- This lever of a pair of bypass pruning shears carries the moving blade and the thumb latch, and is pulled by the fingers.
- Datum: pivot axis, cutting plane z = 0; x toward the hand, y toward the palm (mm).
- Pivot bush: 11.03 outside, 15 × 1.2 flange, whose front face sits at z = -7.5.
- Blade: z = -2.8 to 0, on 3 mm pins at (3.2, 8.9) and (-3.2, -8.9), with an M4 × 8 countersunk screw at (-24.5, 4.7).
- Latch: turns 63° at z = 8 on an M4 shoulder screw at (21.9, -8.9); its 13.65 long nose must stop when open.
- A fixed plate at z = 7.5 overlaps this lever up to 15 from the pivot.
- Spring: bore 4.8, seat at (39.3, -5.2), facing (37.3, 11.2).
- Stops, as placed when shut: -58° for opening, 14 out; 12.5° for closing.
- Grip over a 1.5 coat: 14 × 17 at x = 44.
- 600 N at x = 100; 50,000 a year.

Forged 6061-T6 keeps the lever light. Inside the coat the shank is about 10.9 × 14 mm at x = 44, and 600 N stresses it to about 170 MPa, below the 240 MPa yield strength.

The blade needs a flat seat, so the front is milled down to z = -2.8. Under the blade screw runs a narrow tongue with 20 degree flanks, which leaves room for the stem behind the blade. A boss on its back lengthens the M4 thread to 5.7 mm. The pins sit in blind holes.

A cheek 2 mm high on the back stiffens the root of the lap and sinks the bush's flange. The front shoulder is milled 0.6 mm down where the fixed plate passes over it, so the two cannot jam.

The latch turns on a raised 10 mm seat, and a forged ridge stops its nose. The spring post lies in the parting of the dies. Both stop faces are milled for position.

The part in CadQuery (millimetres):

```python
"""Blade handle."""

import cadquery as cq
import math

HALF = 7.5  # cutting plane to either face of the handles
STEEL = 2.8  # blade and counter blade as ground
DRAFT, EDGE_R, STOCK = 4, 0.8, 1.5
PAD_ANGLE = 12.5
PAD = [(26.2, 1.9, 0.5), (25.6, 7.2, 1.2), (19.2, 5.8, 1.2), (19, 1.5, 0.8)]
PAD_FROM, PAD_TO = 17, 32  # the milled stretch, from the pivot
BLADE_SHOULDER = [(28, 2, 2), (35, -9.5, 0), (33, -29.1, 0)]
BLADE_HEAD = [(-13.5, 12.1, 13.5), (-13.5, -15.6, 15), (6.2, -15.7, 8), *BLADE_SHOULDER[::-1], *PAD, (15.4, 1.3, 0.8),
              (13.5, 17, 13.8)]
TONGUE = [(-2, 13.6, 0), (-55.054, 3.3535, 4.436), (-17, -0.5, 8), (-8.5, -9.5, 0)]  # for the blade screw
TONGUE_BEVEL = 20  # its hollow flank stays behind the stem until that is cut, then sheds it
CHEEK = [(-12.2, 11, 12.2), (-12.2, -14.3, 13.7), (6.5, -14.4, 9.3), (26, -24.1, 3), (27, 0, 3), (14.2, 0, 2), (12.4, 15.5, 12.4)]
CHEEK_H, CHEEK_BEVEL = 2, 20  # a raised cheek on the back stiffens the root of the lap, and sinks the bush's flange
BLADE_BLOCK = [(13.9, -5.7, 7), (16.3, 1.35, 1.6), *BLADE_SHOULDER, (8.2, -16.7, 1.6), (4.8, -11.4, 1.6)]
STOP_ANGLE = -58
STOP_R = 14
BLADE_LAP_WALL = [(15.4, -6.9, 8.5), (18.1, 1.6, 0), (38, 2.7, 0)]
RELIEF_R, RELIEF_Z = 15.5, HALF - 0.6  # the shoulder is milled down where the plate's rim passes over it
RIDGE = [(20, -21.9, 0.6), (25, -18.6, 8), (34, -14.8, 0), (33, -27.4, 0)]  # stops the open latch
RIDGE_H, RIDGE_SLOPE = 2, 7
COAT, COAT_FROM = 1.5, 0.7  # moulded on instead of dipped
FINGER_RIBS = [
    (28.1, -27.1, 31.5, -3.8, 8.2, 1, 0.65), (30.4, -28.2, 33.2, -5, 8.2, 1, 0.65), (32.6, -28.4, 34.6, -5.7, 8.3, 0.9, 0.65),
    (36, -25.3, 37, -6.1, 8.4, 0.8, 0.65), (40, -21.1, 40, -5.7, 8.5, 0.65), (44, -18.2, 43.5, -4.3, 8.5, 0.6),
    (48, -17.4, 47.5, -3.1, 8.5, 0.55), (54, -17.2, 54, -2, 8.4, 0.5), (62, -16.1, 62, -1, 8.2, 0.45),
    (71, -13.9, 71, -0.2, 8, 0.4), (79, -14.3, 79, 0.1, 8, 0.4), (86, -13.5, 86, 0.2, 8, 0.4),
    (93, -12.1, 93, 0, 8, 0.4), (101, -13.1, 102, -0.6, 8, 0.35), (110, -14.5, 111, -1.8, 7.8, 0.3),
    (119, -14, 121, -3.9, 7.5, 0.3), (126, -15.3, 129.5, -7.1, 7.2, 0.3), (133, -18.3, 137, -10.7, 6.7, 0.3),
    (138, -20.7, 141.5, -13.7, 5.6, 0.2), (140.8, -21.1, 143.5, -16, 3.8, 0.1), (142.9, -19.8, 143.6, -18.5, 1, 0)]
BLADE_SCREW = (-24.5, 4.7)
SCREW_BOSS_D, SCREW_BOSS_H = 7.5, 1
PIN_Z = -6.5
PIN_SEAT = 2.99
PIN_PILOT, PILOT_Z = 2.5, -7  # blind, with a shoulder, so that each pin is shut in under the counter blade
BUSH_SEAT = 11
FLANGE_SEAT = 15.5
M4 = 4
LATCH_SCREW = (21.9, -8.9)
LATCH_SEAT_D, LATCH_Z = 10, HALF + 0.5  # the raised seat that it turns on
TAP_DEPTH, TAP_DRILL, DRILL_DEPTH = 10, 3.3, 12
SPRING_FOOT = (39.3, -5.2)
SPRING_LEAN = 7
POST_D, POST_L, COLLAR_D = 4.4, 4, 7
UP = cq.Vector(0, 0, 1)


def polar(radius, angle):
    return radius * math.cos(math.radians(angle)), radius * math.sin(math.radians(angle))


PINS = [polar(9.5, a) for a in (70, 250)]


def profile(points, plane="XY", z=0, inset=0):
    """A closed outline through corners (x, y, radius), drawn in by the inset."""
    corners = [cq.Vector(x, y, 0) for x, y, _ in points]
    following = corners[1:] + corners[:1]
    hand = 1 if sum(a.cross(b).z for a, b in zip(corners, following)) > 0 else -1
    outline = cq.Workplane(plane, origin=(0, 0, z))
    for k, (corner, after) in enumerate(zip(corners, following)):
        radius = points[k][2]
        u, v = (corner - corners[k - 1]).normalized(), (after - corner).normalized()
        turn = math.atan2(u.cross(v).z, u.dot(v))
        corner = corner + UP.cross(u + v) * (hand * inset / (1 + u.dot(v)))
        if radius:
            radius -= math.copysign(inset, hand * turn)
        reach = radius * math.tan(abs(turn) / 2)
        start, end = corner - u * reach, corner + v * reach
        outline = outline.lineTo(start.x, start.y) if k else outline.moveTo(start.x, start.y)
        if radius:
            middle = corner + (v - u).normalized() * (radius / math.cos(turn / 2) - radius)
            outline = outline.threePointArc((middle.x, middle.y), (end.x, end.y))
    return outline.close()


def turned(points):
    """An outline of (radius, z), revolved about z."""
    return profile(points, "XZ").revolve(360, (0, 0, 0), (0, 1, 0))


def slab(points, parting, height, edge=EDGE_R, angle=DRAFT):
    """A forged pad that tapers away from the parting."""
    inset = abs(height) * math.tan(math.radians(angle))
    wide = profile(points, z=parting).val()
    narrow = profile(points, z=parting + height, inset=inset).val()
    pad = cq.Workplane(obj=cq.Solid.makeLoft([wide, narrow], True))
    if edge:
        pad = pad.faces(">Z" if height > 0 else "<Z").edges().fillet(edge)
    return pad


def round_slab(diameter, parting, height, edge):
    """A round pad that tapers away from the parting."""
    end = diameter / 2 - abs(height) * math.tan(math.radians(DRAFT))
    return turned([(0, parting, 0), (diameter / 2, parting, 0), (end, parting + height, edge), (0, parting + height, 0)])


def rib_plane(rib):
    outer, inner = cq.Vector(*rib[:2], 0), cq.Vector(*rib[2:4], 0)
    return cq.Plane((outer + inner) * 0.5, outer - inner, (outer - inner).cross(UP))


def lofted(ribs):
    """A smooth body through ribs, whose sides lean in from z = 0 by the draft."""
    wires = []
    for rib in ribs:
        wide, high, quarters = math.dist(rib[:2], rib[2:4]) / 2, rib[4], []
        lean = high * math.tan(math.radians(DRAFT))
        for out, up, full in ((1, 1, rib[5]), (-1, 1, rib[-1]), (-1, -1, rib[-1]), (1, -1, rib[5])):
            side, corner = 0.41 + 0.5 * full, 0.78 + 0.22 * full
            poles = [(1, 0), (1, side), (corner, corner), (side, 1), (0, 1)][::out * up]
            quarters.append(cq.Edge.makeBezier(
                [cq.Vector(out * u * (wide - lean * v), up * v * high, 0) for u, v in poles]))
        wires.append(cq.Wire.assembleEdges(quarters).moved(cq.Location(rib_plane(rib))))
    return cq.Solid.makeLoft(wires)


def shank(ribs):
    """The metal inside a grip: one coat smaller all round, and rooted in the head."""
    rails = [[cq.Vector(*rib[k:k + 2], 0) for rib in ribs] for k in (0, 2)]
    core = []
    for k, rib in enumerate(ribs[:-1]):
        ends = []
        for rail, other in (rails, rails[::-1]):
            along = (rail[k + 1] - rail[k]).normalized()
            if k:
                along = along + (rail[k] - rail[k - 1]).normalized()
            inward = UP.cross(along.normalized()) * (1 if along.cross(other[k] - rail[k]).z > 0 else -1)
            end = rail[k] + (inward if k else inward - along * 0.5) * COAT
            ends += [end.x, end.y]
        core.append((*ends, rib[4] - COAT, *rib[5:]))
    return lofted(core)


def bare_end(ribs):
    """All that lies ahead of a grip: head and coat meet at this drafted step."""
    first, second = rib_plane(ribs[0]), rib_plane(ribs[1])
    along = first.zDir * first.zDir.dot(second.origin - first.origin)
    back = COAT_FROM - 30 * math.tan(math.radians(DRAFT))
    return (
        cq.Workplane(cq.Plane(first.origin, along, first.xDir))
        .polyline([(COAT_FROM, 0), (back, 30), (-150, 30), (-150, -30), (back, -30)])
        .close()
        .extrude(100, both=True)
    )


def blade_lap():
    """What is milled away for the blade and the hook lever."""
    return profile([(*polar(40, STOP_ANGLE), 0), (*polar(STOP_R, STOP_ANGLE), 0), *BLADE_LAP_WALL,
                    (38, 24, 0), (-55, 18, 0), (0, -40, 0)], z=-STEEL).extrude(2 * HALF)


def blade_forging():
    """The handle before it is machined."""
    slope = cq.Plane(
        cq.Location((*RIDGE[0][:2], HALF + RIDGE_H))
        * cq.Location((0, 0, 0), (1, 0, 0), RIDGE_SLOPE)
        * cq.Location((0, 0, 0), (0, 1, 0), RIDGE_SLOPE)
    )
    ridge = slab(RIDGE, HALF - EDGE_R, RIDGE_H + 1, edge=0).cut(cq.Workplane(slope).rect(80, 80).extrude(20))
    tongue = slab(TONGUE, -STEEL, STEEL - HALF, edge=0, angle=TONGUE_BEVEL)
    tongue_stock = slab(TONGUE, -STEEL, STOCK, edge=0)
    boss = round_slab(SCREW_BOSS_D, -STEEL, STEEL - HALF - SCREW_BOSS_H, 0.5).translate((*BLADE_SCREW, 0))
    latch_seat = round_slab(LATCH_SEAT_D, HALF, LATCH_Z - HALF, 0.3).translate((*LATCH_SCREW, 0))
    cheek = slab(CHEEK, -HALF, -CHEEK_H, angle=CHEEK_BEVEL)
    spring_post = (
        turned([(0, -5, 0), (COLLAR_D / 2, -5, 0), (COLLAR_D / 2, -0.1, 0.3), (POST_D / 2, 0, 0),
                (POST_D / 2 - 0.5, POST_L, 1.2), (0, POST_L, 0)])
        .rotate((0, 0, 0), (1, 0, 0), -90)
        .rotate((0, 0, 0), (0, 0, 1), SPRING_LEAN)
        .translate((*SPRING_FOOT, 0))
    )
    return (
        slab(BLADE_HEAD, -STEEL, STEEL - HALF)
        .union(slab(BLADE_HEAD, -STEEL, STOCK, edge=0))
        .union(slab(BLADE_BLOCK, -STEEL, HALF + STEEL))
        .union(ridge)
        .union(tongue)
        .union(tongue_stock)
        .union(boss)
        .union(latch_seat)
        .union(cheek)
        .intersect(bare_end(FINGER_RIBS))
        .union(shank(FINGER_RIBS))
        .union(spring_post)
    )


def tapped_hole():
    """A blind M4 hole, down from z = 0."""
    return turned([(0, 0, 0), (M4 / 2, 0, 0), (M4 / 2, -TAP_DEPTH, 0), (TAP_DRILL / 2, -TAP_DEPTH, 0),
                   (TAP_DRILL / 2, -DRILL_DEPTH, 0), (0, -DRILL_DEPTH - 0.3 * TAP_DRILL, 0)])


def pin_hole():
    """A pin's seat and its pilot, down from z = 0."""
    return turned([(0, 0, 0), (PIN_SEAT / 2, 0, 0), (PIN_SEAT / 2, PIN_Z, 0), (PIN_PILOT / 2, PIN_Z, 0),
                   (PIN_PILOT / 2, PILOT_Z, 0), (0, PILOT_Z - 0.3 * PIN_PILOT, 0)])


relief = cq.Workplane(origin=(0, 0, RELIEF_Z)).circle(RELIEF_R).extrude(HALF)  # room for the plate's rim
pad_face = (  # the pad's face
    cq.Workplane()
    .box(PAD_TO - PAD_FROM, 5, 2 * HALF, centered=False)
    .translate((PAD_FROM, 0, -2 * HALF))
    .rotate((0, 0, 0), (0, 0, 1), PAD_ANGLE)
)
back = cq.Workplane(origin=(0, 0, -HALF - CHEEK_H))

part = (
    blade_forging()
    .cut(blade_lap())
    .cut(relief)
    .cut(pad_face)
    .cut(back.circle(FLANGE_SEAT / 2).extrude(CHEEK_H))
    .cut(cq.Workplane().circle(BUSH_SEAT / 2).extrude(4 * HALF, both=True))
)
for x, y in PINS:
    part = part.cut(pin_hole().translate((x, y, 0)))
part = part.cut(cq.Workplane().center(*BLADE_SCREW).circle(M4 / 2).extrude(4 * HALF, both=True))
part = part.cut(tapped_hole().translate((*LATCH_SCREW, LATCH_Z)))

result = part
```
